We need the rear end of a survey drone's fuselage, 100 a year, for outdoor use in light rain. Sizes in mm: x from the centreline, y aft from the wing's leading edge, z up from the ground.

- Fuselage shells, 1.2 thick, end at y 478: 96 wide, z 123 to 212.
- Two tail panels rise at 35° from x 0, z 160 and meet you 62 out along that slope. Root chord is 163 from y 559, 12.5 percent thick. Each brings 6 mm rods at y 598 and 662, 50 long, a 9 x 2.2 spring catch at y 618, 7.7 above the middle, and a plug at y 641, whose socket, 10 x 9 x 5, is bonded into your end face. Air load: 25 N each.
- Motor plate at y 723, axis z 168, four M3 at radius 25.5 on the diagonals, thrust 33 N. The motor behind is 42 across; the propeller needs everything aft of y 770.
- Strut: seat at y 662, z 129, tang 8 x 18 x 16, M3 at y 640. Its foot, 57 further aft, takes 180 N.
- Controller plate 36 x 100 at y 535, let into the belly from below, on two 2.2 mm tapping screws 92 apart. Its controller, 30 x 62 x 13, stands inside and is air-cooled.
- All M3 screws go into brass inserts, 4 across and 4 long, melted into the print.

Sockets, ribs and a thin fairing in one body suit powder-printed PA12, which needs no tool at 100 a year. The wall is 1.2 mm, and an 8 mm spigot plugs into the shells.

The strut's foot stands behind its seat and tries to tip it. Two 3 mm cross ribs, 47 mm apart, take the load to the sides: 180 x 85.5 / 47 = 327 N up on the rear one and 147 N down on the front one.

Stubs carry the skin out to the tail panels. Their rod bores are 6.2 mm and about 51 deep, drilled to size in a jig so that both panels line up. A window above each catch admits a fingertip, and the floor under it stops the spring before it is overbent.

A 2.4 mm frame with four bosses holds the motor plate, open in the middle for the motor's leads. The fairing runs on to y 766 round the motor. Cooling air leaves through a 12 x 30 mm hole in the belly at y 612. Paint finishes the outside.

The model, in build123d:

```python
"""Tail cone."""

import math
from functools import cache
from build123d import *

GLUE = 0.1  # bond line
SEAM = 0.2  # gap at the roots, and round what is plugged in
PLAY = 0.5  # round the controller and its plate, and beside and behind the catches
LEAD_IN = 0.5  # chamfer at the mouth of each printed seat of a tube, which is drilled to size
DRAFT = 2  # degrees, each way from a shell's widest line
PARTING = 152  # height of the widest line, where the two shells meet
HULL_WALL = 1.2
HULL = (  # y, half width, belly, back, height of the widest line, fullness below and above (2 is an ellipse)
    (-366, 0, PARTING, PARTING, PARTING, 2.2, 2.1),
    (-355, 19, 132, 170, PARTING, 2.3, 2.1),
    (-330, 36, 121, 188, PARTING, 2.4, 2.2),
    (-290, 52, 115, 209, PARTING, 2.6, 2.3),
    (-225, 68, 112, 229, PARTING, 2.9, 2.6),
    (-150, 77, 110, 242, PARTING, 3, 2.9),
    (-70, 80, 110, 248, PARTING, 3.1, 3.2),
    (100, 80, 110, 250, PARTING, 3.1, 3.3),
    (200, 78, 112, 248, PARTING, 3, 3.2),
    (280, 73, 114, 242, PARTING, 2.9, 3),
    (350, 65, 117, 232, PARTING, 2.8, 2.8),
    (425, 55, 121, 220, PARTING, 2.7, 2.7),
    (495, 46, 124, 210, PARTING, 2.6, 2.6),
    (600, 38, 129, 202, 159, 2.6, 2.6),
    (700, 33, 133, 199, 166, 2.6, 2.6),
    (766, 30, 137, 198, 168, 2.6, 2.6),
)
END_Y = HULL[-1][0]
CONE_Y, CONE_LAP = 478, 8  # seam of the tail cone, and its spigot
STRUT_Y = 662
STRUT_SEAT = 129
STRUT_SCREW_Y = 640
STRUT_TANG = (8, 18, 16)
STRUT_RIB_Y, STRUT_RIB_T = (632, 679), 3  # a rib at each end of the strut's seat takes the foot's moment to the cone's sides
THICK, CAMBER, EDGE = 0.13, 0.025, 0.6  # of the chord; half thickness of the trailing edge
COOLER_T = 0.91
TAIL_Z, TAIL_ANGLE = 160, 35
TAIL_ROOT, TAIL_ROUND_X, TAIL_TIP = 62, 280, 361
TAIL_FRONT, TAIL_SWEEP, TAIL_BACK, TAIL_ROUND, TAIL_THICK = 559, 0.2, 722, 92, 0.125
ROD_Y = (598, 662)
ROD_D = 6
ROD_X = (12, 107)
TAIL_PLUG_Y, TAIL_PLUG = 641, (10, 9, 5)
CATCH_AT = (618, 7.7)
CATCH_W = 9
CATCH_T = 2.2
CATCH_X = (-18, -13, -5, 16, 26)  # from the panel's root: nose, both ends of the button, root of the spring, bonded end
CATCH_WINDOW, CATCH_DEPTH = (16.5, 18), 4.9
TAIL_COOLER_Y, TAIL_COOLER, TAIL_COOLER_HOLES = 535, (36, 100), ((0, -46), (0, 46))
TAIL_VENT, TAIL_VENT_PITCH, OUTLET_Y = (10, 36), (16, 44), 612
PUSHER_Z = 168
FIREWALL_Y = 723
FIREWALL_R = 25.5
LEAD_WAY = 21.5
PUSHER_CONTROLLER = (30, 62, 13)
PILOT_D = 1.7
UP = (Align.CENTER, Align.CENTER, Align.MIN)
CUT = Mode.SUBTRACT


def sin(angle):
    return math.sin(math.radians(angle))


def cos(angle):
    return math.cos(math.radians(angle))


def steps(first, last, count):
    return [first + (last - first) * k / count for k in range(count + 1)]


def through(rows, at):
    """The row at a place, on smooth curves through the given rows that never overshoot them."""
    k = max([0] + [i for i in range(len(rows) - 1) if rows[i][0] <= at])
    h = rows[k + 1][0] - rows[k][0]
    t = (at - rows[k][0]) / h

    def slope(i, c):
        a, b = ((rows[j + 1][c] - rows[j][c]) / (rows[j + 1][0] - rows[j][0]) for j in (max(i - 1, 0), min(i, len(rows) - 2)))
        return 2 * a * b / (a + b) if a * b > 0 else 0

    return [(1 + 2 * t) * (1 - t) ** 2 * rows[k][c] + t * (1 - t) ** 2 * h * slope(k, c) + t * t * (3 - 2 * t) * rows[k + 1][c] + t * t * (t - 1) * h * slope(k + 1, c) for c in range(1, len(rows[0]))]


def station(rows, y, inset=0.0):
    """Half width, bottom, top, widest line and fullness of a round-nosed body at y, inset from its skin."""
    domed = [(math.sqrt(r[0] - rows[0][0]), *r[1:]) for r in rows]
    row = lambda at: through(domed, math.sqrt(max(at - rows[0][0], 0)))
    near = [(row(y + inset * sin(a)), inset * cos(a)) for a in (steps(-90, 90, 24) if inset else [0])]
    least, most = (min, max) if inset >= 0 else (max, min)
    return (least(r[0] - d for r, d in near), most(r[1] + d for r, d in near), least(r[2] - d for r, d in near), *row(y)[3:])


def arch(y, half, high, mid, full):
    """Half a section: from the widest line over the top (or under the bottom) and back."""
    lean = min(math.tan(math.radians(DRAFT)) * abs(high) / half, 0.2)
    reach = lambda a: (abs(cos(a)) ** full + abs(sin(a)) ** full) ** (-1 / full)
    points = [Vector(half * reach(a) * cos(a) * (1 - lean * reach(a) * sin(a)), y, mid + high * reach(a) * sin(a)) for a in steps(0, 180, 12)]
    ways = [Vector(-lean * half, 0, way * high) * (math.pi / 12) for way in (1, -1)]
    return Edge.make_spline(points, ways, parameters=list(range(13)), scale=False)


def section(rows, y, inset=0.0):
    half, bottom, top, mid, below, above = station(rows, y, inset)
    return Wire([arch(y, half, top - mid, mid, above), arch(y, half, bottom - mid, mid, below)])


@cache
def body(rows, inset=0.0, first=None, last=None):
    """The solid through a table of sections, from its nose or from first, to last."""
    last = rows[-1][0] if last is None else last
    if first is None:
        nose = rows[0][0] + inset
        places = [nose + (last - nose) * (0.35 * t * t * (3 - 2 * t) + 0.65 * t * t) for t in steps(math.sqrt(0.25 / (last - nose)), 1, max(round((last - nose) / 22), 26))]
    else:
        places = steps(first, last, max(round((last - first) / 25), 4))
    return Solid.make_loft([section(rows, y, inset) for y in places])


def hull(inset=0.0, first=None, last=None):
    return body(HULL, inset, first, last)


def foil_point(u, chord, side, thick=THICK, camber=CAMBER, inset=0.0, edge=EDGE):
    """A point of a NACA four-digit aerofoil at u of its chord, on the upper (1) or lower (-1) face."""
    def at(r):
        v = r * r
        half = 5 * thick * (0.2969 * r - 0.126 * v - 0.3516 * v**2 + 0.2843 * v**3 - 0.1036 * v**4)
        return Vector(v * chord, chord * (4 * camber * v * (1 - v) + side * half) + side * edge * v)

    r = math.sqrt(u)
    way = (at(r + 1e-4) - at(r)).normalized()
    p = at(r) + Vector(way.Y, -way.X) * side * inset
    return p.X, p.Y


def chord_steps(last=1.0):
    return [last * (1 - cos(a)) / (1 - cos(140)) for a in steps(0, 140, 14)]


def foil(x, front, back, inset=0.0, last=1.0, belly=0.0, **shape):
    """A closed aerofoil in the plane x, cut off square at last of its chord; belly deepens its underside."""
    points = []
    for side, places in ((-1, chord_steps(last)[:0:-1]), (1, chord_steps(last))):
        for u in places:
            y, z = foil_point(u, back - front, side, inset=inset, **shape)
            points.append(Vector(x, front + y, z - (side < 0) * belly * min(1, 3 * math.sqrt(u)) * (1 - 0.4 * u)))
    return Wire([Edge.make_spline(points, parameters=list(range(len(points)))), Edge.make_line(points[-1], points[0])])


def rounded_off(x, start, end, depth):
    return depth * (1 - math.sqrt(1 - (0.99 * max(x - start, 0) / (end - start)) ** 2))


def tail_edges(x):
    return TAIL_FRONT + TAIL_SWEEP * (x - TAIL_ROOT) + rounded_off(x, TAIL_ROUND_X, TAIL_TIP, TAIL_ROUND), TAIL_BACK


def slab(x=(-2000, 2000), y=(-2000, 2000), z=(-2000, 2000)):
    """The room between pairs of planes."""
    return Solid.make_box(x[1] - x[0], y[1] - y[0], z[1] - z[0], Plane((x[0], y[0], z[0])))


def rod(d, start, end):
    return Solid.make_cylinder(d / 2, (Vector(end) - Vector(start)).length, Plane(start, z_dir=Vector(end) - Vector(start)))


def along_x(d, y, z, first, last):
    return rod(d, (first, y, z), (last, y, z))


def seat_bore(d, mouth, end):
    """A tube's seat, with a lead-in at its mouth."""
    with BuildPart() as bore:
        add(rod(d, mouth, end))
        with Locations(Plane(mouth, z_dir=Vector(end) - Vector(mouth))):
            Cone(d / 2 + LEAD_IN, d / 2, LEAD_IN, align=UP)
    return bore.part


def seat_along_x(d, y, z, mouth, end):
    return seat_bore(d, (mouth, y, z), (end, y, z))


def prism(size, grow, low, high, corner=3):
    """A rounded rectangle, grown all round, between two heights."""
    with BuildPart() as piece:
        with BuildSketch(Plane.XY.offset(low)):
            RectangleRounded(size[0] + 2 * grow, size[1] + 2 * grow, corner + grow)
        extrude(amount=high - low)
    return piece.part


def under_tail(y):
    """The plane of a flat on the belly."""
    bottom = lambda at: station(HULL, at)[1]
    return Pos(0, y, bottom(y) + HULL_WALL / 2) * Rot(math.degrees(math.atan2(bottom(y + 40) - bottom(y - 40), 80)), 0, 0)


TO_Y = Rot(-90, 0, 0)
TAIL = Pos(0, 0, TAIL_Z) * Rot(0, -TAIL_ANGLE, 0)
TAIL_PLATE = under_tail(TAIL_COOLER_Y)
FIREWALL_SPOTS = [(FIREWALL_R * cos(a), FIREWALL_R * sin(a)) for a in (45, 135, 225, 315)]
FIREWALL = Pos(0, FIREWALL_Y, PUSHER_Z) * TO_Y


def tail_stub(inset=0.0):
    sections = []
    for x in steps(TAIL_ROOT - SEAM - 2 * inset, 14, 6):
        front, back = tail_edges(x)
        flare = ((TAIL_ROOT - x) / 30) ** 2
        sections.append(foil(x, front - 7 * flare, back + 2 * flare, inset, 0.86 if inset else 1, thick=TAIL_THICK * (1 + 0.1 * flare), camber=0))
    return TAIL * Solid.make_loft(sections)


stub, room = tail_stub(), tail_stub(HULL_WALL)
face, catch = TAIL_ROOT - SEAM, Pos(TAIL_ROOT, *CATCH_AT)
slot, window = (-CATCH_W / 2 - PLAY, CATCH_W / 2 + PLAY), (CATCH_X[2] + PLAY - CATCH_WINDOW[0], CATCH_X[2] + PLAY)
with BuildPart() as sockets:  # for the panel's rods, catch and plug
    for y in ROD_Y:
        add(along_x(ROD_D + 3, y, 0, 1, face - 1))
    add(catch * slab((window[0] - 1, -1), (-CATCH_WINDOW[1] / 2 - 1, CATCH_WINDOW[1] / 2 + 1), (-CATCH_DEPTH - 1, 1.9)))  # its floor stops the catch before it is overbent
    add(slab((face - TAIL_PLUG[0] + 1, face - 1), (TAIL_PLUG_Y - 6.5, TAIL_PLUG_Y + 6.5), (-4.5, 4.5)))
with BuildPart() as bores:
    for y in ROD_Y:
        add(seat_along_x(ROD_D + SEAM, y, 0, face, ROD_X[0] - 1))
    add(catch * slab((CATCH_X[0], 1), slot, (-CATCH_DEPTH, CATCH_T / 2 + GLUE)))
    add(catch * slab(window, (-CATCH_WINDOW[1] / 2, CATCH_WINDOW[1] / 2), (-CATCH_DEPTH, 20)))  # for a fingertip
    add(slab((face - 14, face + 1), (TAIL_PLUG_Y - TAIL_PLUG[1] / 2 - GLUE, TAIL_PLUG_Y + TAIL_PLUG[1] / 2 + GLUE), (-TAIL_PLUG[2] / 2 - GLUE, TAIL_PLUG[2] / 2 + GLUE)))
with BuildPart() as spigot:
    add(hull(HULL_WALL + 0.25, CONE_Y - CONE_LAP, CONE_Y + 2))
    add(hull(HULL_WALL / 2, CONE_Y + 0.5, CONE_Y + 4))
    add(hull(2 * HULL_WALL + 0.25, CONE_Y - CONE_LAP - 2, CONE_Y + 6), mode=CUT)
with BuildPart() as inside:  # seat of the cooling plate, strut socket with its ribs, and motor frame
    add(TAIL_PLATE * prism(TAIL_COOLER, 2.5, -2, 3.2))
    for x, y in TAIL_COOLER_HOLES:
        add(TAIL_PLATE * rod(6, (x, y, 0), (x, y, 8)))
    add(slab((-7, 7), (STRUT_RIB_Y[0], STRUT_RIB_Y[1] + STRUT_RIB_T), (100, STRUT_SEAT + STRUT_TANG[2] + 2)))
    for y in STRUT_RIB_Y:
        add(slab((-50, 50), (y, y + STRUT_RIB_T), (100, STRUT_SEAT + STRUT_TANG[2] + 2)))
    add(slab((-50, 50), (FIREWALL_Y - 2.4, FIREWALL_Y), (100, 220)))
    for u, v in FIREWALL_SPOTS:
        add(FIREWALL * rod(9, (u, v, -8), (u, v, 0)))
    add(hull(HULL_WALL * 2 / 3, CONE_Y + 1, END_Y - 20), mode=Mode.INTERSECT)
with BuildPart() as cone:
    add(hull(0, CONE_Y, END_Y))
    add([stub, stub.mirror(Plane.YZ)])
    add(hull(HULL_WALL, CONE_Y - 3, END_Y + 3), mode=CUT)
    add(room, mode=CUT)
    add(room.mirror(Plane.YZ), mode=CUT)
    add([spigot.part, inside.part])
    add([TAIL * sockets.part, (TAIL * sockets.part).mirror(Plane.YZ)])
    add([TAIL * bores.part, (TAIL * bores.part).mirror(Plane.YZ)], mode=CUT)
    with BuildSketch(Plane.XY.offset(STRUT_SEAT)):
        with Locations((0, STRUT_Y - 5)):
            SlotOverall(48, 15, rotation=90)
    extrude(amount=4.5)
    with Locations((0, STRUT_Y, STRUT_SEAT)):
        Box(STRUT_TANG[0] + SEAM, STRUT_TANG[1] + SEAM, STRUT_TANG[2] + 0.5, align=UP, mode=CUT)
    add(rod(4, (0, STRUT_SCREW_Y, STRUT_SEAT), (0, STRUT_SCREW_Y, STRUT_SEAT + 8)), mode=CUT)
    with BuildSketch(Plane.XY.offset(100)):
        with Locations((0, OUTLET_Y)):
            RectangleRounded(12, 30, 3)
    extrude(amount=STRUT_SEAT + 4 - 100, mode=CUT)
    add(TAIL_PLATE * prism(TAIL_COOLER, PLAY, -9, COOLER_T), mode=CUT)
    add(TAIL_PLATE * prism((PUSHER_CONTROLLER[0], TAIL_VENT[1] + TAIL_VENT_PITCH[1]), PLAY, -9, 9, 1), mode=CUT)
    for x, y in TAIL_COOLER_HOLES:
        add(TAIL_PLATE * rod(PILOT_D, (x, y, 0), (x, y, 9)), mode=CUT)
    add(FIREWALL * rod(38, (0, 0, -9), (0, 0, 1)), mode=CUT)
    add(FIREWALL * slab((-8, 8), (0, LEAD_WAY + 3), (-9, 1)), mode=CUT)  # the motor's leads
    for u, v in FIREWALL_SPOTS:
        add(FIREWALL * rod(4, (u, v, -6.5), (u, v, 1)), mode=CUT)

result = cone.part
```
